- Closes a worm gear motor's housing, carries the output shaft's front bearing and is the unit's mounting face.
- Datum: output axis in the housing joint, x towards the motor, z outwards.
- Housing: 46 x 32 mm, x -15 to 31; M2 countersunk screws at (-13, ±14), (20.5, 14), (29, -14), in 60° conical seats 3.4 wide. Its end at x = -15 is open, 24 wide from x -13, 25.4 wide beyond x -14.5 (at the joint; its sides close in by 1° with depth), floor at z -18.5 with a sill 1.2 high from x -13.2 inwards; this part must shut it.
- Mounting: M3 threads at x -9 and 24, y ±9, contact plane z = 4, for M3 x 8 screws through a 2 mm plate.
- Bush: 8.02 x 3, flange 10 x 1 on the inside, face at z = 0.
- Gear pins, 2.97, end at z 1.7, at (12.52, 5.06) and (19.05, -4.10). The gear on the second ends at z -3.65 and must not rise.
- Thrust 200 N either way, up to 435 N in a jam. Greased inside, dusty outside.
- 100,000 a year.

One zinc die casting can be plate, end wall and bearing seat together, and the bush and pin seats and the threads are cut from the inside in one set-up, so they stay true to each other. The plate is 2 mm. Bosses 2 mm high outside reach the contact plane, and 2 mm more inside gives each M3 screw 6 mm of thread.

Four cones, 0.02 mm smaller than their seats, centre the cover. The end wall reaches to 0.1 mm above the floor and has 0.1 mm of play at the sides; its wider outer part laps the housing by 0.6 mm. The bush's flange sits in a 1 mm recess, so a pull on the shaft presses it into solid metal.

A post 3.5 mm long holds the second gear down with 0.15 mm of play. The pin seats are 3 mm bores with a chamfer to find the pins. Their drills go to z 2.5, so a 1.2 mm pad outside leaves 0.7 mm closed above them. The drills must be flat-ended: a 118° point would reach 0.84 mm further and break through.

The part in FreeCAD (millimetres):

```python
"""Cover."""

import math

import FreeCAD as App
import Part
from FreeCAD import Vector

BOX_L, BOX_W, BOX_D, CORNER = 46, 32, 20, 2
FREE_END = -15
MOTOR_END = FREE_END + BOX_L
WALL = 1.5
DRAFT = 1
INSIDE_R = 0.6
FLOOR = WALL - BOX_D
COLUMN_X, COLUMN_Y, SET_BACK = FREE_END + CORNER, BOX_W / 2 - CORNER, 10.5
COLUMNS = [(COLUMN_X, COLUMN_Y), (MOTOR_END - SET_BACK, COLUMN_Y), (COLUMN_X, -COLUMN_Y), (MOTOR_END - CORNER, -COLUMN_Y)]
OPENING, END_WALL_PROUD = 2 * (COLUMN_Y - CORNER), 0.3  # between the columns, shut by the cover's end wall
JAMB, LAP, COVER_PLAY = 0.8, 0.7, 0.1  # the end wall laps over both columns and over a sill on the floor
CONE_D, CONE_H, CONE_ANGLE, CONE_PLAY = 3.4, 0.7, 30, 0.02  # four cones centre the cover in the columns
COVER_T = 2
MOUNT_X, MOUNT_DX, MOUNT_DY = 7.5, 33, 18  # standard face of 46 x 32 worm gearboxes: 4 x M3 on 33 x 18
MOUNTS = [(MOUNT_X + i * MOUNT_DX / 2, j * MOUNT_DY / 2) for j in (1, -1) for i in (-1, 1)]
BOSS_D, BOSS_H, BOSS_DRAFT, INNER_BOSS_D, ROOT_R = 8, 2, 5, 6, 0.4
BEARING_BOSS_D, PAD_X, PAD_H, LUG_W = 14, 15.3, 1.2, 4.6
M2_SINK = 3.5
M2_CLEAR = 2.2
M3 = 3
MOTOR_D = 24.4
MOTOR_Y = (BOX_W - MOTOR_D) / 2
FINE, COARSE = 0.5, 0.6  # modules: the worm and the first spur stage, the output stage
WHEEL_TEETH = 20
PINION_TEETH = 15
GEAR_TEETH = 30
WORM_PD = 5.8
CLUSTER_ANGLE = math.radians(22)
CLUSTER = Vector(math.cos(CLUSTER_ANGLE), math.sin(CLUSTER_ANGLE), 0) * (COARSE * (PINION_TEETH + GEAR_TEETH) / 2)
WHEEL_Y = MOTOR_Y - (WORM_PD + FINE * WHEEL_TEETH) / 2
WHEEL = Vector(CLUSTER.x + math.sqrt((FINE * (PINION_TEETH + GEAR_TEETH) / 2) ** 2 - (CLUSTER.y - WHEEL_Y) ** 2), WHEEL_Y, 0)
PINS = [(CLUSTER.x, CLUSTER.y), (WHEEL.x, WHEEL.y)]
PIN_BORE = 3
PIN_SEAT = 2
LEAD_IN = 0.3
CHIP_D, CHIP_ROOM = 2.8, 0.5  # beyond a reamed seat
POST_DRAFT = 2
COVER_POST_D = 5.2
COVER_POST_H = 3.5
BUSH_D = 8
FLANGE_T = 1
RECESS_D = 10.5
UP = Vector(0, 0, 1)


def end_wall_outline(outside, play, inset=0):
    """The box's free end in plan: wider outside than between the columns."""
    y = OPENING / 2 - play - inset
    jamb_x = COLUMN_X - JAMB - inset * math.tan(math.radians(22.5))
    half = [(COLUMN_X - inset, y), (jamb_x, y), (jamb_x - LAP, y + LAP), (outside + inset, y + LAP)]
    return half + [(x, -y) for x, y in reversed(half)]


def polygon(points, z):
    vectors = [Vector(x, y, z) for x, y in points]
    return Part.makePolygon(vectors + vectors[:1])


def arc_points(turns, inset, z):
    """Start, middle and end of each arc; a negative sweep is a hollow corner."""
    arcs = []
    for x, y, radius, start, sweep in turns:
        r = radius - math.copysign(inset, sweep)
        angles = [math.radians(start + part * sweep) for part in (0, 0.5, 1)]
        arcs.append([Vector(x + r * math.cos(a), y + r * math.sin(a), z) for a in angles])
    return arcs


def drafted(turns, z, height, draft):
    """A plate that narrows upwards, its outline given by its corners: (x, y, radius, start, sweep)."""
    foot = arc_points(turns, 0, z)
    tip = arc_points(turns, height * math.tan(math.radians(draft)), z + height)
    faces = []
    for arcs in (foot, tip):
        edges = []
        for arc, following in zip(arcs, arcs[1:] + arcs[:1]):
            edges.append(Part.Arc(*arc).toShape())
            edges.append(Part.LineSegment(arc[2], following[0]).toShape())
        faces.append(Part.Face(Part.Wire(edges)))
    for i, (x, y, radius, start, sweep) in enumerate(turns):
        j = (i + 1) % len(turns)
        slope = Part.LineSegment(foot[i][0], tip[i][0]).toShape()
        faces.append(slope.revolve(Vector(x, y, z), UP, sweep))
        faces.append(Part.Face(Part.makePolygon([foot[i][2], foot[j][0], tip[j][0], tip[i][2], foot[i][2]])))
    shell = Part.makeShell(faces)
    shell.sewShape()
    return Part.makeSolid(shell)


def boss(x, y, z, diameter, height, draft):
    """A round boss that narrows away from its root at z, downwards if the height is negative."""
    h = abs(height)
    tip_r = diameter / 2 - h * math.tan(math.radians(draft))
    return Part.makeCone(diameter / 2, tip_r, h, Vector(x, y, z), Vector(0, 0, math.copysign(1, height)))


def at_a_root(edge):
    middle = edge.valueAt((edge.FirstParameter + edge.LastParameter) / 2)
    on_a_face = min(abs(middle.z), abs(middle.z - COVER_T)) < 0.01
    return on_a_face and COLUMN_X - 0.1 < middle.x < MOTOR_END - 1 and abs(middle.y) < COLUMN_Y


def turned(x, y, profile):
    """A round tool about the vertical through (x, y), from (radius, z) points."""
    points = [Vector(x + r, y, z) for r, z in profile]
    return Part.Face(Part.makePolygon(points + points[:1])).revolve(Vector(x, y, 0), UP, 360)


plate = [
    (MOTOR_END - CORNER, COLUMN_Y, CORNER, 0, 90),
    (COLUMN_X, COLUMN_Y, CORNER, 90, 90),
    (COLUMN_X, -COLUMN_Y, CORNER, 180, 90),
    (MOTOR_END - CORNER, -COLUMN_Y, CORNER, 270, 90),
]
cover = drafted(plate, 0, COVER_T, DRAFT)

# the box's end wall
wall_h = -(FLOOR + COVER_PLAY)
wall_root = polygon(end_wall_outline(FREE_END - END_WALL_PROUD, COVER_PLAY), 0)
wall_inset = wall_h * math.tan(math.radians(DRAFT))
wall_tip = polygon(end_wall_outline(FREE_END - END_WALL_PROUD, COVER_PLAY, wall_inset), -wall_h)
end_wall = Part.makeLoft([wall_root, wall_tip], True)
cover = cover.fuse(end_wall)

# bearing boss, and a pad over the pins' seats
cover = cover.fuse(boss(0, 0, COVER_T, BEARING_BOSS_D, PAD_H, BOSS_DRAFT))
pad_end, pad_y = MOUNTS[1][0], MOUNT_DY / 2
lug_low, lug_high = CLUSTER.y - LUG_W / 2, CLUSTER.y + LUG_W / 2
pad = [
    (pad_end - INSIDE_R, pad_y - INSIDE_R, INSIDE_R, 0, 90),  # inside a mounting boss, like the last one
    (PAD_X + INSIDE_R, pad_y - INSIDE_R, INSIDE_R, 90, 90),
    (PAD_X - INSIDE_R, lug_high + INSIDE_R, INSIDE_R, 0, -90),
    (CLUSTER.x, CLUSTER.y, LUG_W / 2, 90, 180),
    (PAD_X - INSIDE_R, lug_low - INSIDE_R, INSIDE_R, 90, -90),
    (PAD_X + INSIDE_R, -pad_y + INSIDE_R, INSIDE_R, 180, 90),
    (pad_end - INSIDE_R, -pad_y + INSIDE_R, INSIDE_R, 270, 90),
]
cover = cover.fuse(drafted(pad, COVER_T, PAD_H, BOSS_DRAFT))
cover = cover.multiFuse([boss(x, y, COVER_T, BOSS_D, BOSS_H, BOSS_DRAFT) for x, y in MOUNTS])

# more thread for the bracket's screws
cover = cover.multiFuse([boss(x, y, 0, INNER_BOSS_D, -BOSS_H, BOSS_DRAFT) for x, y in MOUNTS])

# keeps the worm wheel at the worm's height
cover = cover.fuse(boss(WHEEL.x, WHEEL.y, 0, COVER_POST_D, -COVER_POST_H, POST_DRAFT))

cover = cover.removeSplitter()
cover = cover.makeFillet(ROOT_R, [edge for edge in cover.Edges if at_a_root(edge)])

cover = cover.multiFuse([boss(x, y, 0, CONE_D - CONE_PLAY, -CONE_H, CONE_ANGLE) for x, y in COLUMNS])

# bush and its flange
top = COVER_T + BOSS_H
cover = cover.cut(Part.makeCylinder(BUSH_D / 2, top + BOSS_H, Vector(0, 0, -BOSS_H)))
cover = cover.cut(Part.makeCylinder(RECESS_D / 2, FLANGE_T))

for x, y in MOUNTS:
    cover = cover.cut(Part.makeCylinder(M3 / 2, top + 2 * BOSS_H, Vector(x, y, -2 * BOSS_H)))

# countersunk screws, their heads clear of the bosses' roots
for x, y in COLUMNS:
    cover = cover.cut(
        turned(
            x,
            y,
            [
                (0, -BOSS_H),
                (M2_CLEAR / 2, -BOSS_H),
                (M2_CLEAR / 2, COVER_T - (M2_SINK - M2_CLEAR) / 2),
                (M2_SINK / 2, COVER_T),
                (M2_SINK / 2, top),
                (0, top),
            ],
        )
    )

for (x, y), mouth in zip(PINS, (0, -COVER_POST_H)):  # the pins' seats, with a lead-in
    cover = cover.cut(
        turned(
            x,
            y,
            [
                (0, mouth),
                (PIN_BORE / 2 + LEAD_IN, mouth),
                (PIN_BORE / 2, mouth + LEAD_IN),
                (PIN_BORE / 2, PIN_SEAT),
                (CHIP_D / 2, PIN_SEAT),
                (CHIP_D / 2, PIN_SEAT + CHIP_ROOM),
                (0, PIN_SEAT + CHIP_ROOM),
            ],
        )
    )

result = cover.removeSplitter()
Part.show(result)
```
